Outer half of a toy cat's lower rear leg; it carries a free-running wheel. The datum is the wheel's axis where it crosses the leg's seam: x up the shin, y across, z outward.

- The inner half's seam outline is 32 mm wide, from x = −16 to 28. It offers two recesses, 3.9 mm wide and 1 mm deep, at y = ±8.3, with 2.3 mm screws that reach z = 5.2.
- The knee link is 13 mm thick, with an eye of 21 mm at x = 20. Its face has holes of 3.7 mm there and 3.3 mm at x = 13.8, both 1.5 mm deep.
- The wheel turns on a knurled 3 mm steel pin that reaches in to z = 10.8 and that you must hold for good. The wheel's hub starts at z = 21.3 and its tread meets the floor at z = 31. Beyond z = 19, stay within 23 mm of the axis, and beyond z = 20.5 within 18 mm, where the heads of the wheel's screws pass.

The wheel carries up to 60 N, and the knee 0.85 N·m, half of it yours. We make 100,000 a year.

A wheel that meets the floor 31 mm out from the seam needs its pin held as far out as possible. A barrel, 29.2 mm across, therefore stands out of the shell to z = 21, which leaves 0.3 mm to the hub. It is hollow, with a 2.5 mm end wall.

Behind that wall a 7 mm boss runs back round the pin, to 11.5 mm from the end face. With 10 mm of pin held, 60 N at the tread presses the plastic with about 20 MPa at the mouth, which ABS can take. The hole is 2.95 mm for the press fit, with a 0.3 mm lead-in. After the first 3 mm it widens inward, so its core can draw, but only by 0.1° a side, which keeps the hole below 2.98 mm as far as the pin reaches. With the 0.55° of the screws' pilots it would pass the pin's 3 mm at 5.6 mm from the end face and be 3.09 mm at the pin's end. On 5.6 mm of grip alone, 60 N would press the mouth with over 50 MPa, more than ABS can take.

The moulding parts on the seam. Two spigots, 3.8 mm across, enter the inner half's recesses, and pilots of 1.8 mm take the screws. Pegs of 3.6 and 3.2 mm lock the knee link. At half of 0.85 N·m each takes 69 N, and the thinner one bends at about 18 MPa.

The part in CadQuery (millimetres):

```python
"""Rear shin outer."""

import math
import cadquery as cq


def tan(degrees):
    return math.tan(math.radians(degrees))


SEAM, TRACK, LINK_AT = 43.5, 152, 20
# x, y0, y1, z0, z1, power above, power below, mid
SHIN = [(-16, -16, 16, -11, 12, 3, 2.6, 0), (3, -16, 16, -11, 12, 3, 2.6, 0), (11, -15.5, 15.5, -11, 12, 2.8, 2.8, 0), (28, -14, 14, -10.5, 10.5, 3.2, 3.2, 0)]
SHIN_TIP = 10
WALL, PLAY = 2.5, 0.15  # play: a side, in running fits
BOSS = 4.8
PILOT = 1.8
SPIGOT, SPIGOT_H = 3.8, 0.8
LINK_R, LINK_HALF, LINK_WALL = 10.5, 6.5, 1.5
MOUTH = LINK_HALF + 0.25  # half the opening in thigh and shin
LINK_PEG, LINK_KEY, LINK_KEY_AT = 3.6, 3.2, 6.2  # pegs of the shin
BARREL_R, BARREL_BORE, BARREL_END = 14.6, 25.4, -11.5
SHIN_SCREW_Y = 8.3
AXLE_D = 3


def arch(x, y0, y1, mid, high, power, lean, steps=12):
    """Evenly spaced points over half a section, from y1 to y0, and their spacing. power: 2 an ellipse, 5 nearly square."""
    y, half, fine = (y0 + y1) / 2, (y1 - y0) / 2, []
    for k in range(401):
        cos, rise = math.cos(k * math.pi / 400), math.sin(k * math.pi / 400) ** (2 / power) if 0 < k < 400 else 0
        across = (half - lean * rise) * math.copysign(abs(cos) ** (2 / power), cos)
        fine.append((x, y + across, mid + rise * high))
    run = [0]
    for a, b in zip(fine, fine[1:]):
        run.append(run[-1] + math.dist(a, b))
    points = [cq.Vector(*fine[0])]
    for k in range(1, steps):
        s = run[-1] * k / steps
        i = sum(r <= s for r in run) - 1
        a, b = cq.Vector(*fine[i]), cq.Vector(*fine[i + 1])
        points.append(a + (b - a) * ((s - run[i]) / (run[i + 1] - run[i])))
    return [*points, cq.Vector(*fine[-1])], run[-1] / steps


def section(row, slope, steps=12):
    """The outline of a row: the half above its widest line, drafted by slope."""
    x, y0, y1, z0, z1, above, below, mid = row
    high = z1 - mid
    lean = min(slope * abs(high), 0.3 * (y1 - y0))
    points, pace = arch(x, y0, y1, mid, high, above, lean, steps)
    ways = [cq.Vector(0, -lean, way * high).normalized() * pace for way in (1, -1)]
    curve = cq.Edge.makeSpline(points, tangents=ways, parameters=list(range(steps + 1)), scale=False)
    return cq.Wire.assembleEdges([curve, cq.Edge.makeLine(points[-1], points[0])])


def rounded(row, depth):
    """Rows that close an end over depth: a barrel about z that narrows at its tip for draft."""
    x, y0, y1, z0, z1, above, below, mid = row
    y, out = (y0 + y1) / 2, []
    for f in (0.12, 0.2, 0.3, 0.4, 0.5, 0.6, 0.7, 0.8, 0.87, 0.93, 0.97, 0.99, 1):
        sag = 1 - math.sqrt(1 - f ** 2)
        fz = 1 - (1 - f) ** 3 * 1.2
        out.append((x + depth * sag, y + (y0 - y) * f, y + (y1 - y) * f, mid + (z0 - mid) * fz, mid + (z1 - mid) * fz, above, below, mid))
    return out


def eased(rows, count):
    """So many rows at even steps, on curves that pass through the given ones and never overshoot them."""
    steps = [math.hypot(b[0] - a[0], max(abs(v - u) for u, v in zip(a[1:5], b[1:5]))) for a, b in zip(rows, rows[1:])]
    rates = [[(v - u) / h for u, v in zip(a, b)] for a, b, h in zip(rows, rows[1:], steps)]
    slopes = [rates[0], *([2 * p * q / (p + q) if p * q > 0 else 0 for p, q in zip(a, b)] for a, b in zip(rates, rates[1:])), rates[-1]]
    out = []
    for i in range(count):
        s, k = i * sum(steps) / (count - 1), 0
        while k < len(steps) - 1 and s > steps[k]:
            s, k = s - steps[k], k + 1
        t, h = s / steps[k], steps[k]
        out.append(tuple((1 + 2 * t) * (1 - t) ** 2 * a + t * (1 - t) ** 2 * h * p + t * t * (3 - 2 * t) * b + t * t * (t - 1) * h * q
                         for a, b, p, q in zip(rows[k], rows[k + 1], slopes[k], slopes[k + 1])))
    return out


def body(rows, start, end, wall=0.0, count=20):
    """A smooth solid along x through the rows; with a wall, the room inside it, which runs past the seam."""
    if wall:
        near = [(rows[max(k - 1, 0)], rows[min(k + 1, len(rows) - 1)]) for k in range(len(rows))]
        rows = [(r[0], *(r[i] + wall * math.hypot(1, (b[i] - a[i]) / (b[0] - a[0])) * (1 if i % 2 else -1) for i in range(1, 5)), *r[5:]) for r, (a, b) in zip(rows, near)]
    for way, depth in ((1, start), (-1, end)):
        first, *rest = rows[::way]
        first = (first[0] + way * wall, *first[1:])
        rows = (rounded(first, way * max(depth - wall, 1)) + rest)[::way]
    rows = [(*r[:7], r[7] - 0.5 * bool(wall)) for r in eased(rows, count)]
    near = [(rows[max(k - 1, 0)], rows[min(k + 1, count - 1)]) for k in range(count)]
    steep = [min(math.hypot(1, max(abs(b[1] - a[1]), abs(b[2] - a[2])) / (b[0] - a[0])), 4) for a, b in near]
    return cq.Workplane(obj=cq.Solid.makeLoft([section(r, tan(1.5) * s) for r, s in zip(rows, steep)]))


def pin(d, root, tip, at=(0, 0), draft=0.6):
    """A boss or a core pin, d across at its tip and wider toward its root."""
    turn, height = math.radians(40), abs(tip - root)
    base = cq.Plane(origin=(*at, root), xDir=(math.cos(turn), math.sin(turn), 0), normal=(0, 0, tip - root))
    if draft:
        form = cq.Solid.makeCone(d / 2 + height * tan(draft), d / 2, height)
    else:
        form = cq.Solid.makeCylinder(d / 2, height)
    return cq.Workplane(obj=form.moved(cq.Location(base)))


def block(x0, x1, y0, y1, root, tip, draft=0.75):
    grow = abs(tip - root) * tan(draft)
    return (
        cq.Workplane("XY", origin=((x0 + x1) / 2, (y0 + y1) / 2, root))
        .rect(x1 - x0 + 2 * grow, y1 - y0 + 2 * grow)
        .workplane(offset=tip - root)
        .rect(x1 - x0, y1 - y0)
        .loft(ruled=True)
    )


def web(d, x0, x1, root, tip, draft=0.6):
    """A boss at one end that is joined to the wall beyond the other, or a slot from x0 to x1."""
    grow = abs(tip - root) * tan(draft)
    return (
        cq.Workplane("XY", origin=((x0 + x1) / 2, 0, root))
        .slot2D(x1 - x0 + d + 2 * grow, d + 2 * grow)
        .workplane(offset=tip - root)
        .slot2D(x1 - x0 + d, d)
        .loft(ruled=True)
    )


def shin_form(wall=0.0):
    return body(SHIN, SHIN[0][2], SHIN_TIP, wall)


end = TRACK / 2 - SEAM + BARREL_END
screws = [(0, SHIN_SCREW_Y), (0, -SHIN_SCREW_Y)]
key_at = LINK_AT - LINK_KEY_AT

skin = shin_form().union(pin(2 * BARREL_R, 3, end, draft=1))

room = shin_form(WALL).union(pin(BARREL_BORE, 0.5, end - WALL))
for at in screws:
    room = room.cut(pin(BOSS, end, -1, at))
room = room.cut(pin(7, end, end - 11.5))
room = room.cut(web(7, LINK_AT, LINK_AT + 15, 25, MOUTH - 0.5))
room = room.cut(web(4.4, key_at, LINK_AT, 25, MOUTH - 0.5))

# The opening for the knee link
depth = MOUTH - PLAY
mouth = block(LINK_AT, 60, -30, 30, -1, depth, 3).union(pin(2 * LINK_R + 1, -1, depth, (LINK_AT, 0), 1))

shell = skin.cut(room).cut(mouth)

# The two pegs that lock the knee link
for d, x in ((LINK_PEG, LINK_AT), (LINK_KEY, key_at)):
    shell = shell.union(pin(d, 8, LINK_HALF - LINK_WALL, (x, 0), 0))

for at in screws:
    shell = shell.union(pin(SPIGOT, 0.5, -SPIGOT_H, at, 0))
for at in screws:
    shell = shell.cut(pin(PILOT - 2 * 10 * tan(0.55), -1, 10, at, 0.55))

shell = shell.cut(pin(AXLE_D - 0.05, end + 1, end - 3, draft=0))  # the knurled axle is pressed in
shell = shell.cut(pin(AXLE_D - 0.05, end - 12, end - 3, draft=0.1))  # so slight a taper grips the axle to its end
shell = shell.cut(pin(AXLE_D - 0.2, end + 0.1, end - 0.4, draft=45))

result = shell
```
